Air must get from a leg's tube to a filter canister hanging beside it. Design the bracket that holds the canister's lid to the tube and leads the air across; 240 a year.

Datum: the tube's axis, level with the lid's top face; x toward the canister, z up.

- **Tube:** 150 mm outside. A 12 mm air port at z 16, and an M10 thread through its 10 mm wall at z 52, both facing the canister. The M10 × 35 screw must not project into the bore.
- **Lid:** a 12 mm air hole at x 98, and two M6 screws at x 103, y ±15, that rise 12 mm above its face. The lid has a plug that needs free access beyond x 125.

The canister and lid weigh about 3 kg; a band holds them lower down as well. The rod displaces 1.9 litres of air a second at full speed.

One block can be bracket and air duct at once, which saves a hose and two fittings. It is milled from aluminium 6061-T6.

- **Saddle:** the inner face is a 75 mm radius that beds on the tube over 46 by 72 mm, so one M10 screw and the lid keep it from turning.
- **Reach:** the outer face lies at x 115, beyond the lid's screws and short of its plug.
- **Screw:** its head is sunk 14 mm. That leaves 26 mm of block, so an M10 × 35 has 9 mm of thread in the tube's 10 mm wall and ends 1 mm short of the bore. Sunk 15 mm, it would end level with the bore and leave nothing for tolerance: a screw may be 0.5 mm over length, and would then project into the bore by as much.
- **Air:** an 11 mm hole from the tube meets a 12 mm hole from the lid. At 1.9 litres a second the air moves at 20 m/s.
- **Lid threads:** two M6, 15 mm long, more than 6 mm clear of the air way.

CAD program (OpenSCAD, mm):

```openscad
// Breather block. The origin is the brief's datum, but x is reversed: the canister lies toward -x.

$fn = 96;
eps = 0.01;

TUBE_D = 150;
BREATHER_AT = 1050;
BREATHER_L = 260;
LID_T = 10;
BLOCK_AT = BREATHER_AT + BREATHER_L + LID_T;
BLOCK_W = 46;
BLOCK_H = 72;
BLOCK_OUT = 115;
BLOCK_SEAT = 14;  // the seat ends an M10 x 35 1 mm short of the tube's bore
BLOCK_SCREW_AT = BLOCK_AT + 52;
AIR_D = 12;  // the air way from the tube to the breather
AIR_AT = 1336;
AIR_OUT = 98;
BLOCK_SCREWS = [[-103, 15], [-103, -15]];
CORNER_R = 4;

// A bore up from z = 0, open at the bottom
module bore(d, depth) {
    translate([0, 0, -eps])
        cylinder(d = d, h = depth + eps);
}

// A tapped hole: the thread at its full diameter, then the rest of the core hole
module tapped(d, length, pitch) {
    bore(d - pitch, length + ceil(2.5 * pitch));
    bore(d, length);
}

module profile() {
    difference() {
        hull() {
            for (y = [-1, 1] * (BLOCK_W / 2 - CORNER_R))
                translate([CORNER_R - BLOCK_OUT, y])
                    circle(r = CORNER_R);
            translate([-1, -BLOCK_W / 2])
                square([1, BLOCK_W]);
        }
        circle(d = TUBE_D, $fn = 360);
    }
}

difference() {
    linear_extrude(height = BLOCK_H)
        profile();

    // the air way: up from the breather, and across from the tube
    translate([-AIR_OUT, 0, 0])
        bore(AIR_D, AIR_AT - BLOCK_AT + 8);
    translate([1 - TUBE_D / 2, 0, AIR_AT - BLOCK_AT])
        rotate([0, -90, 0])
            bore(AIR_D - 1, AIR_OUT - TUBE_D / 2 + 1);

    // M6 holes for the breather's screws
    for (p = BLOCK_SCREWS)
        translate(p)
            tapped(6, 15, 1);

    // the M10 screw into the tube, with its head's seat
    translate([-BLOCK_OUT, 0, BLOCK_SCREW_AT - BLOCK_AT])
        rotate([0, 90, 0]) {
            bore(11, BLOCK_OUT - TUBE_D / 2 + 1);
            bore(17.5, BLOCK_SEAT);
        }
}
```
